- Planet carrier for the first stage of a two-stage gearhead. It floats between two thrust faces; positions are for the middle of its play. Datum: the front thrust washer's running face, positive to the rear.
- Front thrust washer at 0, 20 x 28 mm. Rear thrust face at 16.1 mm, with a loose washer 25 x 35 x 1 in front of it that needs centring.
- Three planets on a 15.75 mm radius: 20.5 mm across, 7.6 mm wide, middle at 7.8 mm. Each has a 7 mm needle cage, two 0.5 mm washers and a hardened pin 4 x 13.8 mm.
- Second-stage sun: shank 12.045 h5, shoulder at -6.5 mm, end at 2.8 mm. It is pressed in from the front.
- Motor pinion, 13 mm across, enters from the rear to 3.7 mm.
- Room: 45 mm diameter; 20.2 mm in front of 0.
- 8 N m peak, 1,143 rpm, in oil. Backlash in each mesh is 0.01 mm.
- 3,000 a year.

The pins set the tooth meshes, and 0.01 mm of backlash leaves only 0.01 / (2 tan 20°) = 0.014 mm of radial room. So both cheeks belong to one piece of 42CrMo4, turned, with each pin hole reamed in both in one pass and held to 0.02 mm true position.

Three milled windows, 23.5 x 8.2 mm, take the planets with 1.5 mm at each side, so the 2 mm corner rounds stay clear of the teeth. Between them stand posts 17 mm wide at the 41 mm rim. The cheeks are 3.5 and 3 mm thick; each pin carries 8 / 0.01575 / 3 = 169 N.

The holes are reamed 0.01 mm tight and end on a 3.5 mm step, which stops the pin. The rear washer, centred on a 24.9 mm pilot, lies over the pins' ends.

A 19.6 mm hub lengthens the 12 H6 bore to 9.5 mm for the sun's press fit. Behind it, a 15 mm bore clears the pinion.

CAD program (CadQuery, mm):

```python
"""Input carrier. Its z = 0 is the front cheek's front face, 0.2 behind the brief's datum; z runs to the rear.

Names that end in _Z are stations behind the gearhead's output face; the brief's datum lies at station 40.
"""

import math
import cadquery as cq

LEAD, BREAK = 0.5, 0.3  # lead-in chamfer, broken edge
ROLLER_GRIP, ROLLER_STOP, ROLLER_RUN_OUT = 0.01, 0.5, 1  # a planet pin's hole: reamed under the pin, drilled under the pin, drilled beyond it
END_PLAY = 0.1  # at each planet washer; the carrier itself has twice that at each end
MODULE = 0.5
IN_SUN_TEETH = 24
IN_PLANET_TEETH = 39
IN_PLANETS = 3
IN_ORBIT = MODULE * (IN_SUN_TEETH + IN_PLANET_TEETH) / 2
MAIN_W = 7
REAR_MAIN_Z = 29
SHIM_Z = REAR_MAIN_Z + MAIN_W
CARRIER_END_Z = SHIM_Z + 1
PRELOAD_END_Z = CARRIER_END_Z + 2.8
THRUST_T = 0.5
REAR_THRUST_BORE = 25
FRONT_THRUST_Z, THRUST_PILOT_L = PRELOAD_END_Z - 0.3, 0.7  # the front washer lies in a recess of the preload ring, the rear one on a pilot of the carrier
IN_CARRIER_D, IN_FRONT_CHEEK, IN_REAR_CHEEK, IN_HUB_D, IN_HUB_Z, IN_CARRIER_BORE, IN_BORE_Z = 41, 3.5, 3, 19.6, 33.5, 15, 43
IN_PIN_D = 4
IN_PIN_L = 13.8
IN_CAGE_W = 7
IN_WASHER_T = 0.5
IN_WINDOW_W, IN_WINDOW_H, IN_WINDOW_R = 23.5, IN_CAGE_W + 2 * (IN_WASHER_T + END_PLAY), 2  # the corners' rounds stay clear of the planets' teeth
IN_CARRIER_Z = FRONT_THRUST_Z + THRUST_T + 2 * END_PLAY
IN_CARRIER_END_Z = IN_CARRIER_Z + IN_FRONT_CHEEK + IN_WINDOW_H + IN_REAR_CHEEK
IN_PIN_Z = IN_CARRIER_END_Z - END_PLAY - IN_PIN_L
IN_WINDOW_Z = IN_CARRIER_Z + IN_FRONT_CHEEK + IN_WINDOW_H / 2
OUT_SUN_SHANK = 12
THRUST_PILOT_D, THRUST_PILOT_Z = REAR_THRUST_BORE - 0.1, IN_CARRIER_END_Z + THRUST_PILOT_L
IN_CARRIER_OUTSIDE = [
    (IN_HUB_D, IN_HUB_Z, LEAD), (IN_HUB_D, IN_CARRIER_Z), (IN_CARRIER_D, IN_CARRIER_Z, BREAK), (IN_CARRIER_D, IN_CARRIER_END_Z, BREAK),
    (THRUST_PILOT_D, IN_CARRIER_END_Z), (THRUST_PILOT_D, THRUST_PILOT_Z, 0.2)]
IN_CARRIER_BORES = [
    (OUT_SUN_SHANK, IN_HUB_Z, LEAD), (OUT_SUN_SHANK, IN_BORE_Z), (IN_CARRIER_BORE, IN_BORE_Z), (IN_CARRIER_BORE, THRUST_PILOT_Z, LEAD)]


def corners(outside, bore):
    """The closed half section as (diameter, station), with its chamfers."""
    loop = [*outside, *reversed(bore)]
    points = []
    for before, (d, z, *size), after in zip(loop[-1:] + loop, loop, loop[1:] + loop[:1]):
        for other in (before, after) if size else ():
            share = size[0] / math.hypot((other[0] - d) / 2, other[1] - z)
            points.append((d + (other[0] - d) * share, z + (other[1] - z) * share))
        points += [] if size else [(d, z)]
    return points


def turned(outside, bore, datum=0):
    """A turned piece, revolved from its half section; the station datum becomes its z = 0."""
    points = [(d / 2, z - datum) for d, z in corners(outside, bore)]
    return cq.Workplane("XZ").polyline(points).close().revolve(360, (0, 0, 0), (0, 1, 0))


def blind_hole(d, depth, drill_d, drilled):
    """A reamed hole from z = 0 down, over its drilled hole and the drill's 140 degree point."""
    point = drill_d / 2 * math.tan(math.radians(20))
    return turned([(drill_d, -drilled), (drill_d, -depth), (d, -depth), (d, -0.2), (d + 0.4, 0)], [(0, -drilled - point), (0, 0)])


def roller_hole(d, depth):
    """A planet pin's hole: the pin stops on the step where the reamer ends."""
    return blind_hole(d - ROLLER_GRIP, depth, d - ROLLER_STOP, depth + ROLLER_RUN_OUT)


carrier = turned(IN_CARRIER_OUTSIDE, IN_CARRIER_BORES, IN_CARRIER_Z)
window = (
    cq.Workplane("YZ", origin=(0, 0, IN_WINDOW_Z - IN_CARRIER_Z))
    .rect(IN_WINDOW_W, IN_WINDOW_H)
    .extrude(IN_CARRIER_D)
    .edges("|X")
    .fillet(IN_WINDOW_R)
)
pin_hole = roller_hole(IN_PIN_D, IN_CARRIER_END_Z - IN_PIN_Z).translate((IN_ORBIT, 0, IN_CARRIER_END_Z - IN_CARRIER_Z))
for k in range(IN_PLANETS):
    angle = 360 / IN_PLANETS * k
    carrier = carrier.cut(window.rotate((0, 0, 0), (0, 0, 1), angle))
    carrier = carrier.cut(pin_hole.rotate((0, 0, 0), (0, 0, 1), angle))

result = carrier
```
